The debris basket of a pool robot lifts out through a hatch, must hold 2.5 litres and retain 200 micron grit while about 225 L/min pass through it. Taking its resting rails as height zero and the hatch's middle as centre, the space is 222 mm wide, from 68 mm in front of the centre (72 mm above a height of 93 mm) to 75 mm behind (70 mm at a finger recess in the middle), and 142 mm high up to a separate lid. Below a height of 74 mm the chassis' ribs close in, to 203 x 118 mm at 36 mm and 201 x 116 mm at the rails. The lid, 12 mm high at its edge, hinges on two 3 mm pins, 20 mm long, 68.5 mm behind the centre and 48 mm to each side, opens by 225° and latches in front with a tab: the tab's eye, 21 x 5.4 mm, starts 130 mm up, and its inner face lies 67 mm in front of the centre. Water comes up a fixed throat, 151 x 29 mm outside and 30 mm high, centred 29.5 mm in front; a rubber flap with four 4 mm plugs, 40 mm apart and made for a 3.5 mm wall, must close this inlet when the pump stops. Lifted full of water, it weighs 35 N; 30,000 a year.

Filter area decides the walls. They carry 24 panes of 40 x 50 mm with 5 mm bars between them, 48,000 mm² in all, so 225 L/min passes at only 0.08 m/s. Sheets of 180 micron mesh lie on the mould's core, and the PP walls are moulded onto them; no seam or glue can leak grit.

The basket measures 208 x 123 mm at the top and is 142 mm high. With 2.5 mm walls and the inlet's hood taken off, about 2.9 litres remain. Its walls taper by 1.5°, which helps it out of the mould and into the hatch. Near the floor the ribs leave it 0.3 mm on every side, so it must not come out more than 0.5 mm too wide.

A hood in the floor drops over the throat with 1.5 mm to spare at the sides and 1 mm in height. A bare roof that meets the throat's rim just as the floor meets the rails lets grit slip past the mesh as soon as moulding error or the pump's flow holds it 0.2 mm off. So a lip of soft TPE, 0.5 mm thick and 2 mm deep, closes the gap. It is moulded under the roof round the opening, as a second shot that bonds to the PP. The rim bends it by 1 mm, which leaves 0.8 mm when the basket rises by 0.2 mm. The lip leans inward at 45°: it bends easily, where an upright one would push the basket up, and the higher pressure in the throat holds it on the rim. It is soft enough to strip from the mould. The hood's roof has the 146 x 24 mm opening and, behind that, four holes for the flap's plugs.

A rim 3 mm wide stiffens the top. Behind it stand two pairs of eyes that grip the hinge pins and also stop the open lid. In front is a nose for the latch.

CAD program (build123d, mm):

```python
"""Basket. x across, y to the rear, z up, from the robot's own origin: the hatch's middle lies at y = 222.5, and the resting rails at z = 22."""

import math
from build123d import *

DRAFT, FINE_DRAFT = 1.0, 0.6
GRIP = 0.09  # press of the eyes on the hinge pins, on the diameter
X, Y, Z = Vector(1, 0, 0), Vector(0, 1, 0), Vector(0, 0, 1)
SIDES = (1, -1)
UPRIGHT = (Align.CENTER, Align.CENTER, Align.MIN)
TUB_WALL = 3.5
INLET_Y, INLET_W, INLET_L, THROAT_Z = 193, 146, 24, 52
HOOD_Z = THROAT_Z + 1  # underside of the hood's roof, clear of the throat's rim
LIP_H, LIP_W, LIP_ROOT = 2, 0.7, 3.2  # soft lip under that roof: free depth, level width, and reach of its root from the opening
FLAP_PLUGS = (-60, -20, 20, 60)
PLUG_D = 4
CATCH_EYE = (21, 5.4)
CATCH_BARB = 2
BASKET_W, BASKET_L, BASKET_Y, BASKET_Z, BASKET_WALL, BASKET_DRAFT, BASKET_R, BASKET_RIM = 208, 123, 222.5, (22, 164), 2.5, 1.5, 12, 3
BASKET_RIB_X = 48
BASKET_RIB_Z = 176
BASKET_HINGE_Y, BASKET_PIN, BASKET_EYE, BASKET_OPEN = 291, (3, 20), (7, 4), 225
BASKET_CATCH_Z = 152
PANE, PANE_BAR, PANE_Z, MESH_T = (40, 50), 5, 97, 0.3


def lean(height, draft=DRAFT):
    return abs(height) * math.tan(math.radians(draft))


def polar(radius, angle):
    return radius * math.cos(math.radians(angle)), radius * math.sin(math.radians(angle))


def posts(places, way, d, height, draft=DRAFT, mode=Mode.ADD):
    """Round posts that are d across at their places and narrow along way."""
    with Locations(*[Plane(place, z_dir=way) for place in places]):
        if draft:
            Cone(d / 2, d / 2 - lean(height, draft), height, align=UPRIGHT, mode=mode)
        else:
            Cylinder(d / 2, height, align=UPRIGHT, mode=mode)


def holes(places, way, d, depth, draft=0):
    posts(places, way, d, depth, draft, Mode.SUBTRACT)


def drafted(outline, start, end, draft=DRAFT, plane=Plane.XY, inset=0, mode=Mode.ADD):
    """A prism of the outline from one height to another; it narrows toward its end."""
    if draft:
        loft([plane.offset(start) * outline(inset), plane.offset(end) * outline(inset + lean(end - start, draft))], ruled=True, mode=mode)
    else:
        extrude(plane.offset(start) * outline(inset), end - start, dir=plane.z_dir, mode=mode)


def polygon(points):
    corners = [Vector(p) for p in points]
    if sum(a.cross(b).Z for a, b in zip(corners, corners[1:] + corners[:1])) < 0:
        corners.reverse()
    inward = [Z.cross(b - a).normalized() for a, b in zip(corners, corners[1:] + corners[:1])]

    def outline(inset):
        with BuildSketch() as sketch:
            Polygon(*[c + (inward[k - 1] + inward[k]) * inset / (1 + inward[k - 1].dot(inward[k])) for k, c in enumerate(corners)], align=None)
        return sketch.sketch

    return outline


def rounded(width, length, radius, at=(0, 0)):
    def outline(inset):
        with BuildSketch() as sketch:
            with Locations(at):
                if radius:
                    RectangleRounded(width - 2 * inset, length - 2 * inset, max(radius - inset, 0.5))
                else:
                    Rectangle(width - 2 * inset, length - 2 * inset)
        return sketch.sketch

    return outline


def catch_nose(reach):
    """It reaches from a wall through the eye; the tab's flare rides over its tip, and its underside holds."""
    width = CATCH_EYE[0] - 2.4
    with BuildPart() as nose:
        loft([Plane.XZ.offset(-y) * rounded(width - lean(y + reach, 2), high - low, 0, (0, (high + low) / 2))(0)
              for y, low, high in ((-reach, 0.15, 4.5), (CATCH_BARB, 0.15 + lean(reach + CATCH_BARB, FINE_DRAFT), 2.6))], ruled=True)
        chamfer(nose.edges().group_by(Axis.Y)[-1].sort_by(Axis.Z)[-1], 1)
    return nose.part


basket_plan = rounded(BASKET_W, BASKET_L, BASKET_R, (0, BASKET_Y))
BASKET_FLAP_Y = INLET_Y + INLET_L / 2 + 10  # the row of the inlet flap's plugs
BASKET_CATCH_AT = Pos(0, BASKET_Y - BASKET_L / 2 - BASKET_RIM - 2.5, BASKET_CATCH_Z) * Rot(0, 0, 180)
MESHES = {"long": (4 * (PANE[0] + PANE_BAR) + 2, 2 * (PANE[1] + PANE_BAR) + 2), "short": (2 * (PANE[0] + PANE_BAR) + 2, 2 * (PANE[1] + PANE_BAR) + 2), "lid": (194, 110)}
MESH_HOLE_D = 11


def basket_walls():
    """A plane on the inner face of each wall, looking outward, and its count of pane columns."""
    back = BASKET_WALL + lean(BASKET_Z[1] - PANE_Z, BASKET_DRAFT)
    c, s = polar(1, BASKET_DRAFT)
    return [(Plane(Vector(0, BASKET_Y, PANE_Z) + way * (reach / 2 - back), x_dir=Z.cross(way), z_dir=way * c - Z * s), count)
            for way, reach, count in ((Y, BASKET_L, 4), (-Y, BASKET_L, 4), (X, BASKET_W, 2), (-X, BASKET_W, 2))]


def panes(count):
    with BuildSketch() as sketch:
        with GridLocations(PANE[0] + PANE_BAR, PANE[1] + PANE_BAR, count, 2):
            RectangleRounded(*PANE, 3)
    return sketch.sketch


def basket_throat(inset):
    drafted(rounded(INLET_W + 13, INLET_L + 25, 6, (0, INLET_Y + 6)), BASKET_Z[0] + (-1 if inset else 1), HOOD_Z + TUB_WALL * (1 - inset / BASKET_WALL), inset=inset - 0.6)


def hinge_eyes(spread, web, bore):
    """A pair of eyes at each hinge of the basket's lid; the corners of their web count from its axis."""
    (d, t), reach = BASKET_EYE, 20
    side = [(t / 2 - lean(reach, FINE_DRAFT), -reach), (t / 2, 0), (t / 2 - lean(reach, FINE_DRAFT), reach)]
    with BuildPart() as eye:
        with BuildSketch(Plane.YZ):
            Circle(d / 2)
            add(polygon(web)(0))
            Circle(bore / 2, mode=Mode.SUBTRACT)
        extrude(amount=t, both=True)
        drafted(polygon([*side, *[(-x, z) for x, z in side[::-1]]]), -reach, reach, 0, Plane.XZ, mode=Mode.INTERSECT)
    return [Pos(s * BASKET_RIB_X + e * spread, BASKET_HINGE_Y, BASKET_Z[1]) * eye.part for s in SIDES for e in SIDES]


def wall_meshes():
    """The sheets lie on the mould's core, and the walls are moulded onto them."""
    sheets = {4: make_long_mesh(), 2: make_short_mesh()}
    return [plane.location * sheets[count] for plane, count in basket_walls()]


def mesh(width, length, places=()):
    with BuildPart() as sheet:
        drafted(rounded(width, length, 3), 0, MESH_T, 0)
        if places:
            holes([(x, y, 0) for x, y in places], Z, MESH_HOLE_D, MESH_T)
    return sheet.part


def make_long_mesh():
    return mesh(*MESHES["long"])


def make_short_mesh():
    return mesh(*MESHES["short"])


low, top = BASKET_Z
wall, rib = BASKET_Y + BASKET_L / 2 - BASKET_HINGE_Y, BASKET_RIB_Z - top
stop = Vector(wall + BASKET_RIM - lean(rib), rib).rotate(Axis.Z, -BASKET_OPEN)  # the open lid's edge lies here
with BuildPart() as room:
    basket_throat(BASKET_WALL)
inlet = rounded(INLET_W, INLET_L, 4, (0, INLET_Y))
with BuildPart() as lip:  # soft TPE, the second shot; drawn free, it leans in over the throat's rim, which bends it by 1
    drafted(inlet, HOOD_Z, HOOD_Z - LIP_H, 45, inset=-LIP_ROOT)
    drafted(inlet, HOOD_Z, HOOD_Z - LIP_H, 45, inset=LIP_W - LIP_ROOT, mode=Mode.SUBTRACT)
with BuildPart() as basket:
    drafted(basket_plan, top, low, BASKET_DRAFT)
    fillet(basket.edges().group_by(Axis.Z)[0], 3.5)
    drafted(basket_plan, top, top - BASKET_RIM, inset=-BASKET_RIM)
    add(hinge_eyes((BASKET_PIN[1] - BASKET_EYE[1]) / 2, [(wall - 1, 0), (0, 0), polar(BASKET_EYE[0] / 2, 180 - BASKET_OPEN), (stop.X, stop.Y), (wall - 1, stop.Y - 2)], BASKET_PIN[0] - GRIP))
    add(BASKET_CATCH_AT * catch_nose(BASKET_RIM + 3.5))
    drafted(basket_plan, top, low + BASKET_WALL, BASKET_DRAFT, inset=BASKET_WALL, mode=Mode.SUBTRACT)
    basket_throat(0)
    add(room.part, mode=Mode.SUBTRACT)
    drafted(inlet, HOOD_Z, HOOD_Z + TUB_WALL, 0, mode=Mode.SUBTRACT)
    holes([(x, BASKET_FLAP_Y, HOOD_Z) for x in FLAP_PLUGS], Z, PLUG_D, TUB_WALL)
    add(lip.part)
    for plane, count in basket_walls():
        extrude(plane.offset(-0.5) * panes(count), BASKET_WALL + 1, dir=(plane.z_dir.X, plane.z_dir.Y, 0), mode=Mode.SUBTRACT)
    add(wall_meshes(), mode=Mode.SUBTRACT)

result = basket.part
```
